- First reduction in a servo gear motor: a pinion on the motor shaft drives this wheel, which turns the bevel pinion's shaft.
- Motor pinion: 15 teeth, module 1, 20° pressure angle, 18.8° left-hand helix, 13 mm wide, teeth thinned by 0.04 mm. Centre distance 28 mm, ratio 38:15.
- Datum: the outer face of the shaft's bearing cone, positive toward the motor. The mesh is centred at 9.5 mm. A lock nut clamps the wheel at 15 mm.
- The housing wall round the bearing stands out to 2 mm.
- The shaft's seat measures 16.04 mm up to 10 mm, then 15.98 mm. Its 5 mm wide key stands 2 mm proud.
- The motor's peak torque is 8 Nm, reversing: 8 Nm / 7.92 mm = 1,010 N at the teeth.
- It dips in gear oil.
- Quantity: 4,000 a year.

The ratio and centre distance call for 38 right-hand teeth, 42 mm over the tips. They carry 1,010 N, and the shaft receives 1,010 N × 20.1 mm = 20 Nm. Case-hardened 16MnCr5 suits small teeth that reverse all day: hard flanks, tough core.

The teeth are 11 mm wide, 2 mm less than the pinion's, so they stay in full mesh if the motor sits up to 1 mm off along its axis. Each is thinned by 0.04 mm for running play.

A 4 mm hub carries the clamping force to the bearing cone and keeps the teeth 2 mm clear of the housing wall. At 28 mm it is smaller than the tooth roots, so the hob runs out over it.

The bore is ground to 16 mm after hardening, for a press fit of 0.04 mm, with a chamfer at the hub to lead it on. The keyway is broached right through and leaves 3.4 mm of hub at its corners.

CAD program (build123d, mm):

```python
"""Helical wheel. Right-handed like the bevel pinion on its shaft, so that their thrusts oppose.

z = 0 is the middle of the teeth, 9.5 mm from the bearing cone's outer face, and +Z points toward the motor.
MESH_Y and TAIL_Y are depths from the housing's face toward the motor.
"""

from math import acos, atan, cos, degrees, pi, radians, sin, tan
from build123d import *

DRAFT = 1
LEAD_IN = (0.6, 1)
CENTRES, MODULE, PINION_TEETH, WHEEL_TEETH = 28, 1, 15, 38
HELIX = degrees(acos(MODULE * (PINION_TEETH + WHEEL_TEETH) / (2 * CENTRES)))
MESH_Y = 7.5
WHEEL_FACE = 11
BACKLASH = 0.04
PRESSURE = radians(20)
TAIL_Y = 17
WHEEL_BORE = 16
WHEEL_KEY = (5, 5, 12)
WHEEL_KEYWAY = (WHEEL_KEY[0], WHEEL_BORE / 2 + 2.3)


def turned(profile):
    """A round body about Z from its (radius, z) outline."""
    with BuildPart() as body:
        with BuildSketch(Plane.XZ):
            Polygon(*profile, align=None)
        revolve(axis=Axis.Z)
    return body.part


def mouth(d, z, way):
    """The chamfered mouth of a bore that runs from z that way, as (radius, z) points."""
    return [(d / 2 + LEAD_IN[0], z), (d / 2, z + way * LEAD_IN[1])]


def outline(*corners):
    """A face from corners (x, y) or (x, y, radius)."""
    with BuildSketch() as shape:
        Polygon(*[c[:2] for c in corners], align=None)
        for x, y, r in (c for c in corners if len(c) == 3):
            fillet(shape.vertices().sort_by_distance((x, y, 0))[0], r)
    return shape.sketch if shape.face().normal_at().Z > 0 else Sketch([-shape.face()])


def drafted(plane, shape, depth, angle=DRAFT, both=False):
    """The shape extruded from the plane, narrowing by its draft; a negative depth goes the other way."""
    with BuildPart() as body:
        extrude(shape, abs(depth), dir=(0, 0, 1))
        if angle:
            draft([f for f in body.faces() if abs(f.normal_at().Z) < 0.5], Plane.XY, angle)
        if both or depth < 0:
            mirror(about=Plane.XY, mode=Mode.ADD if both else Mode.REPLACE)
    return plane.location * body.part


def cut_keyway(width, reach):
    add(drafted(Plane.XY.offset(-100), outline((0, -width / 2), (reach, -width / 2), (reach, width / 2), (0, width / 2)), 200, 0), mode=Mode.SUBTRACT)


def pitch_radius(teeth):
    return MODULE * teeth / cos(radians(HELIX)) / 2


def helical(teeth, width, hand):
    """Involute teeth about z = 0, where one of them points along +X."""
    r, alpha = pitch_radius(teeth), atan(tan(PRESSURE) / cos(radians(HELIX)))
    base, tip, root = r * cos(alpha), r + MODULE, r - 1.25 * MODULE
    involute = lambda at: tan(acos(min(base / at, 1))) - acos(min(base / at, 1))
    half = lambda at: pi / (2 * teeth) - BACKLASH / (2 * r) + involute(r) - involute(at)
    twist = hand * width * tan(radians(HELIX)) / r
    radii = [root + 0.2 + (tip - root - 0.2) * k / 5 for k in range(6)]
    with BuildSketch(Plane.XY.offset(-width / 2)) as section:
        with BuildLine():
            for k in range(teeth):
                at = lambda radius, angle: (radius * cos(angle + 2 * pi * k / teeth - twist / 2), radius * sin(angle + 2 * pi * k / teeth - twist / 2))
                Spline(*[at(x, -half(x)) for x in radii])
                ThreePointArc(at(tip, -half(tip)), at(tip, 0), at(tip, half(tip)))
                Spline(*[at(x, half(x)) for x in radii])
                ThreePointArc(at(radii[0], half(radii[0])), at(root, pi / teeth), at(radii[0], 2 * pi / teeth - half(radii[0])))
        make_face()
    return Solid.extrude_linear_with_rotation(section.sketch.face(), (0, 0, -width / 2), (0, 0, width), degrees(twist))


WHEEL_HUB_D, WHEEL_HUB = 28, TAIL_Y - MESH_Y  # the hub bears on the bearing's cone
WHEEL_HUB_SIDE = [(WHEEL_HUB_D / 2, -WHEEL_HUB), (WHEEL_HUB_D / 2, -1.5 - WHEEL_FACE / 2), (WHEEL_HUB_D / 2 + 1.5, -WHEEL_FACE / 2)]

with BuildPart() as wheel:
    add(helical(WHEEL_TEETH, WHEEL_FACE, 1))
    add(turned([(0, -WHEEL_HUB), *WHEEL_HUB_SIDE, (0, -WHEEL_FACE / 2)]))
    add(turned([(0, -WHEEL_HUB), *mouth(WHEEL_BORE, -WHEEL_HUB, 1), (WHEEL_BORE / 2, WHEEL_FACE), (0, WHEEL_FACE)]), mode=Mode.SUBTRACT)
    cut_keyway(*WHEEL_KEYWAY)

result = wheel.part
```
